A driller's control desk hangs at the end of a swinging arm, and this is the arm's main member. Measured from the upright pivot axis, the hub there is 75 mm in radius. Two 10 mm steel ears, 80 mm apart, reach out from it to 320 mm, one above the member and one below; their outer ends are 64 mm wide. At 892 mm the member meets the flat, upright end plate of the desk's trough. Desk and trough weigh about 80 kg, centred at 1350 mm, and a man may lean with 1 kN on the far end at 1800 mm. Outdoor use, 20 a year.

Where the ears end, the bending is 0.78 kN x 1.03 m + 1 kN x 1.48 m = 2.3 kNm. An 80 mm high hollow section fits straight between the ears. I take 100 x 80 x 6 in S355; its section modulus is close to 46 cm3, so the stress is about 50 MPa and the desk feels firm under the hand.

The 100 mm width is for the welder. With 12 mm outer corners the flat on top is 76 wide, so the 64 mm ears leave 6 mm each side for a fillet on flat metal, reached from outside.

The tube starts at 110 mm, clear of the hub, and ends at the trough's plate, which makes 782 mm. Both cuts are square, so a saw is all it needs. A closed section also takes the twist when someone leans on one edge of the desk.

The part in build123d (millimetres):

```python
"""Arm tube, drawn standing on end: z = 0 is the cut next to the hub, 110 from the pivot axis, and z runs out to the trough; x is the tube's width and y its height."""

from build123d import *

def rect(x0, x1, y0, y1, r=0):
    with BuildSketch() as sketch:
        with Locations(((x0 + x1) / 2, (y0 + y1) / 2)):
            RectangleRounded(abs(x1 - x0), abs(y1 - y0), r) if r else Rectangle(abs(x1 - x0), abs(y1 - y0))
    return sketch.sketch


def window(sketch, t):
    extrude(sketch, t, mode=Mode.SUBTRACT)


def box_tube(w, h, wall, length):
    """EN 10219 hollow section along z."""
    extrude(rect(-w / 2, w / 2, -h / 2, h / 2, 2 * wall), length)
    window(rect(wall - w / 2, w / 2 - wall, wall - h / 2, h / 2 - wall, wall), length)


CONSOLE_X = (900, 1800)
ARM_TUBE = (100, 80)
ARM_TUBE_X = 110

with BuildPart() as part:
    box_tube(*ARM_TUBE, 6, CONSOLE_X[0] - 8 - ARM_TUBE_X)

result = part.part
```
